The free end of a robot vacuum cleaner's brush roller needs a bearing support that the owner can lift out together with the roller, without a tool. A 3 mm steel pin, which stands 3.6 mm out of the felt washer on the roller's end, runs in a bought bronze bush, 6 mm outside and 4 mm long. Measured from the roller's axis, the trough around it has a round top of 20.3 mm radius and nearly upright sides, and is open below; a removable guard supports the part from 12.5 mm under the axis. Between the felt washer on the roller and a stop on the guard there are 5.4 mm endways, 0.4 mm more when the roller slides toward its drive, and up to 0.4 mm more when the guard shifts the other way. The roller turns at 1,200 rpm and pushes sideways with up to 10 N in a jam. Hair and dust try to creep into the bearing. 100,000 a year are needed.

With no screws allowed, the part has to be located by the trough itself. So it is a plate with the trough's own outline, 0.25 mm smaller at the top and 0.4 to 0.5 mm at each side, and a flat foot 12.5 mm below the axis that stands on the guard. That shape can't turn, and it drops out once the guard is off.

It is 5 mm thick, which fills the space between washer and stop but for a few tenths, left for a thicker felt. A solid plate that thick would sink and warp, so it is cored to a 1.6 mm rim and a 1.6 mm floor, with a 9.6 mm hub in the middle.

The bush is pressed into a 5.94 mm seat, 4 mm deep. The seat is blind, with 1 mm left behind it, so hair can reach the pin only past the felt. A felt as thick as now, 1 mm, wouldn't keep it out: up to 6.2 - 5 = 1.2 mm would stay open between felt and hub, and a hair is about 0.1 mm thick. So the roller's designer is asked for a felt 1.5 mm thicker, 2.5 mm in all, which stays squeezed by at least 1.5 - 1.2 = 0.3 mm. Until the guard is on, that felt holds the part up to 5 + 1.5 - 5.4 = 1.1 mm in the way of the guard's stop, so the foot's outer edge has a 1.3 mm chamfer that leads it past. To come out, the roller must slide 4 mm off its drive. Beside the thicker felt the trough leaves 3.2 mm for that, and a pull by hand squeezes the felt by the other 0.8 mm. The pin reaches at least 3.6 - 1.2 = 2.4 mm into the bush, so at 10 N the bush sees 10 / (3 × 2.4) = 1.4 MPa. ABS is strong enough for that, and moulds in two plain halves.

CAD program (CadQuery, mm):

```python
"""Roller end cap. It has the section of the trough, and stands on the guard.."""

import math
import cadquery as cq

PANEL = 2.5
THIN = 1.6
DRAFT = 0.6
LEAD_IN = 0.3
FLOOR_Z = 8.5
FLOOR_TOP = FLOOR_Z + PANEL
ROLLER_Z = 18.5
TROUGH_R = 20.3
GUARD_Z = 3


def tan(degrees):
    return math.tan(math.radians(degrees))


END_CAP_T = 5
FOOT_LEAD = 1.3  # the felt holds the foot up to 1.1 in the way of the guard's stop

r, low = TROUGH_R - 0.25, GUARD_Z + THIN + 1.4 - ROLLER_Z
shoulder = FLOOR_TOP - ROLLER_Z + 0.3

# the sides lean in by 0.1 up to the top corners, which are rounded by r - 0.2
lean = math.atan2(0.1, r - shoulder)
run = (r - 0.2) / math.tan(math.pi / 4 + lean / 2)
side_x, side_y = r - 0.1 + run * math.sin(lean), r - run * math.cos(lean)
top_x = r - 0.1 - run

plate = (
    cq.Workplane("XY")
    .moveTo(-13, low)
    .lineTo(13, low)
    .lineTo(r, shoulder)
    .lineTo(side_x, side_y)
    .tangentArcPoint((top_x, r), relative=False)
    .lineTo(-top_x, r)
    .tangentArcPoint((-side_x, side_y), relative=False)
    .lineTo(-r, shoulder)
    .close()
    .wire()
    .val()
)

cap = cq.Workplane("XY").add(plate).toPending().extrude(END_CAP_T, taper=DRAFT)

# the pocket narrows towards its floor, around the boss for the pin
depth = END_CAP_T - THIN
boss = (
    cq.Workplane("XY", origin=(0, 0, THIN))
    .circle(9.6 / 2 + depth * tan(DRAFT))
    .extrude(depth, taper=DRAFT)
)
pocket = (
    cq.Workplane("XY")
    .add(plate)
    .toPending()
    .offset2D(-THIN, "intersection")
    .extrude(depth, taper=DRAFT)
    .rotate((0, 0, 0), (0, 1, 0), 180)
    .translate((0, 0, END_CAP_T))
    .cut(boss)
)

# the bore for the pin, with a lead-in at its mouth
seat_r = 5.94 / 2
seat = (
    cq.Workplane("XZ")
    .polyline([
        (0, END_CAP_T),
        (seat_r + LEAD_IN, END_CAP_T),
        (seat_r, END_CAP_T - LEAD_IN),
        (seat_r, END_CAP_T - 4),
        (0, END_CAP_T - 4),
    ])
    .close()
    .revolve(360, (0, 0, 0), (0, 1, 0))
)

# leads the foot past the stop
lead = (
    cq.Workplane("YZ")
    .polyline([(low - 1, -1), (low + FOOT_LEAD + 1, -1), (low - 1, FOOT_LEAD + 1)])
    .close()
    .extrude(r, both=True)
)

result = cap.cut(pocket).cut(seat).cut(lead)
```
